- Guards the underside of a 150 g laser scanner at the front of a court robot against knocks from below.
- Datum: the axis of the scanner's housing, heights from the floor.
- Scanner: 60 mm across, underside at 42.5 mm, centred 2 mm behind the axis. Three M3 threads, 8 mm deep, on a 36 mm circle about its own centre, one straight ahead.
- Steel bracket under the scanner: from 40.5 to 42.5 mm, end rounded to 26 mm radius about the axis, running back 52 mm wide, with clearance holes on the same circle.
- Housing above: 66 mm across, lower edge at 42.5 mm.
- Belly sheet behind: from 38 to 40.5 mm, cut away to 31.5 mm radius.
- Keep at least 30 mm clear of the floor.
- Dry courts; 100 a year.

The three screws that hold the scanner can hold its guard too, so the foot is a disc clamped under the bracket. At 62 mm across it covers all but the scanner's last millimetre at the rear and clears the cut in the belly sheet by 0.5 mm.

It runs from 34 to 42 mm above the floor. A pocket 1.5 mm deep, open to the rear, takes the bracket with 0.5 mm to spare round its edge. The rim then ends 0.5 mm below scanner and housing, so the screws clamp foot, bracket and scanner and nothing else.

Under each screw 4 mm of material remains. The button heads, 1.65 mm high, sit in recesses 2.5 mm deep, out of reach of a scrape (a cap head, 3 mm high, would stand out), and a 12 mm screw leaves 6 mm in the scanner's thread. The lower edge is rounded to 3.5 mm so that it rides over what it meets.

Printed PA12 is tough, and pocket and recesses come without tools or set-ups. Three small dimples mark the rim.

CAD program (build123d, mm):

```python
"""Lidar foot. The dark guard under the lidar."""

import math
from build123d import *

BELLY, TRAY_T = 38, 2.5
FLOOR = BELLY + TRAY_T
LIDAR_X = 230
LIDAR_SETBACK = 2  # room for the shroud to give before it meets the scanner
LIDAR_CIRCLE = 36
MOUNT_T = 2
MOUNT_R = 26
LIDAR_Z = FLOOR + MOUNT_T
LIDAR_FOOT_D, LIDAR_FOOT_Z = 62, 34
CLEAR = {3: 3.4, 4: 4.5, 5: 5.5}
PRINT_GAP = 0.5  # between a printed face and its neighbour
LOW = (Align.CENTER, Align.CENTER, Align.MIN)
FLIP = Rot(180, 0, 0)


def polar(r, degrees):
    return r * math.cos(math.radians(degrees)), r * math.sin(math.radians(degrees))


def circle_of(diameter, count, start=0):
    return [polar(diameter / 2, start + 360 * k / count) for k in range(count)]


def facing(x, y, z, way):
    """A place whose z points that way."""
    return Location(Plane((x, y, z), z_dir=way))


LIDAR_POINTS = [(LIDAR_X - LIDAR_SETBACK + x, y) for x, y in circle_of(LIDAR_CIRCLE, 3)]

with BuildPart() as foot:
    with Locations((0, 0, LIDAR_FOOT_Z)):
        Cylinder(LIDAR_FOOT_D / 2, LIDAR_Z - PRINT_GAP - LIDAR_FOOT_Z, align=LOW)
    fillet(foot.edges().group_by(Axis.Z)[0], 3.5)
    with BuildSketch(Plane.XY.offset(FLOOR)):
        Circle(MOUNT_R + PRINT_GAP)
        Rectangle(LIDAR_FOOT_D, 2 * (MOUNT_R + PRINT_GAP), align=(Align.MAX, Align.CENTER))
    extrude(amount=MOUNT_T, mode=Mode.SUBTRACT)
    with Locations(*[Pos(x - LIDAR_X, y, LIDAR_FOOT_Z) * FLIP for x, y in LIDAR_POINTS]):
        CounterBoreHole(CLEAR[3] / 2, 3.2, 2.5)
    with Locations(*[Rot(0, 0, a) * facing(LIDAR_FOOT_D / 2, 0, LIDAR_FOOT_Z + 4, (1, 0, 0)) for a in (-68, -50, -18)]):
        Hole(0.9, 2.5)  # dimples in the rim

result = foot.part
```
